Each stator tooth of our servo motor gets a machine-wound coil on its own former, slid on from outside. Please design the former. Distances are from the motor's axis.

The tooth is 7.5 mm wide and 64 mm long, give or take 0.25, and runs straight from 26.7 mm to the yoke's flat at 40.5 mm. Twelve coils share the circle, so each has 15° either side of its tooth. A 0.2 mm film must fit behind the former and along both sides.

It carries 29 turns of 1.06 mm wire, 1.157 mm over the enamel. A circuit board has to rest on the twelve formers 8 mm beyond one end of the stack. At the other end 12 mm is free outside radius 35 mm, and 6.5 mm inside it. The winding may reach 145 °C. We need 120,000 a year.

At 145 °C, with tight wire pressing on thin walls, PPS with 40% glass keeps its shape, and it flows into sections under 1 mm.

The passage is 7.9 by 64.8 mm, which leaves 0.2 mm a side and 0.4 mm an end for the stack's tolerance. It opens by 0.6° outward, and a short lead-in at the inner end finds the tooth.

Between the 0.95 mm cheeks lie 11.6 mm, just room for ten wires of 1.157 mm in the first layer. The rest nest above it as the slot widens. The cheeks follow the 15° lines less the film, about 13.8 mm wide inside and 20.5 outside.

The outer cheek stands 8 mm beyond the stack at both ends, so the board rests on it and the former fits either way round. The inner one stands out 5 mm. The mould parts across the winding, with slides for the passage.

The model, in CadQuery:

```python
"""Bobbin."""

from math import cos, radians, tan
import cadquery as cq

DRAFT = 1.5
TEETH = 12
SHEET = 0.5
SHEETS = 128
STACK = SHEET * SHEETS
TOOTH_W = 7.5
SHOE_BACK = 26.7
YOKE_IN = 40.5
BOBBIN_PLAY, BOBBIN_END_PLAY, BOBBIN_LEAD_IN = 0.2, 0.4, 0.4  # a side; the stack is built to its height within 0.25
BOBBIN_WALL, BOBBIN_END_WALL, BOBBIN_R, BOBBIN_DRAFT = 0.95, 1.3, 1.7, 0.6
CHEEK_T, INNER_CHEEK_OVER, OUTER_CHEEK_OVER = 0.95, 5, 8
LINER_T = 0.2
LINER_PLAY = 0.1


def lean(height, angle=DRAFT):
    return height * tan(radians(angle))


def mirrored(points):
    return [(u, -v) for u, v in points] + points[::-1]


BOBBIN_IN, BOBBIN_OUT = SHOE_BACK, YOKE_IN - LINER_T - LINER_PLAY
PASSAGE_W, PASSAGE_L = TOOTH_W + 2 * BOBBIN_PLAY, STACK + 2 * BOBBIN_END_PLAY
PASSAGE_FLARE = 2 * lean(BOBBIN_OUT - BOBBIN_IN, BOBBIN_DRAFT)
TUBE_W, TUBE_L = PASSAGE_W + 2 * BOBBIN_WALL, PASSAGE_L + 2 * BOBBIN_END_WALL
SLOT_ANGLE = 180 / TEETH
SLOT_GAP = (LINER_T + LINER_PLAY / 2) / cos(radians(SLOT_ANGLE))


def slot_width(u):
    """How wide a bobbin or coil may be, inside its liner, at that distance from the axis."""
    return 2 * (lean(u, SLOT_ANGLE) - SLOT_GAP)


def passage_taper(start, end):
    """Each end is its distance from the axis, and how much wider the way for the tooth is there."""
    (u0, wider0), (u1, wider1) = start, end
    return (
        cq.Workplane("YZ", origin=(u0, 0, 0))
        .rect(PASSAGE_W + wider0, PASSAGE_L + wider0)
        .workplane(offset=u1 - u0)
        .rect(PASSAGE_W + wider1, PASSAGE_L + wider1)
        .loft()
    )


def bobbin_mouth():
    return passage_taper((BOBBIN_IN, 2 * BOBBIN_LEAD_IN), (BOBBIN_IN + BOBBIN_LEAD_IN, 0))


def bobbin_passage():
    return passage_taper((BOBBIN_IN + BOBBIN_LEAD_IN, 0), (BOBBIN_OUT, PASSAGE_FLARE))


def make_bobbin():
    """x runs out along the tooth, from the motor's axis."""
    bobbin = (
        cq.Workplane("YZ", origin=(BOBBIN_IN, 0, 0))
        .rect(TUBE_W, TUBE_L)
        .extrude(BOBBIN_OUT - BOBBIN_IN)
        .edges("|X")
        .fillet(BOBBIN_R)
    )
    for face, way, over in ((BOBBIN_IN, 1, INNER_CHEEK_OVER), (BOBBIN_OUT, -1, OUTER_CHEEK_OVER)):
        half, end = slot_width(min(face, face + way * CHEEK_T)) / 2, STACK / 2 + over
        edge = face + way * (CHEEK_T - lean(half, BOBBIN_DRAFT))
        outline = (
            cq.Workplane("YZ")
            .polyline(mirrored([(-half, end - 0.5), (-2.5, end), (2.5, end), (half, end - 0.5)]))
            .close()
            .extrude(YOKE_IN)
        )
        cheek = (
            cq.Workplane("XY")
            .polyline([(face, -half), (edge, -half), (face + way * CHEEK_T, 0), (edge, half), (face, half)])
            .close()
            .extrude(end, both=True)
            .intersect(outline)
        )
        bobbin = bobbin.union(cheek)
    return bobbin.cut(bobbin_mouth()).cut(bobbin_passage())


result = make_bobbin()
```
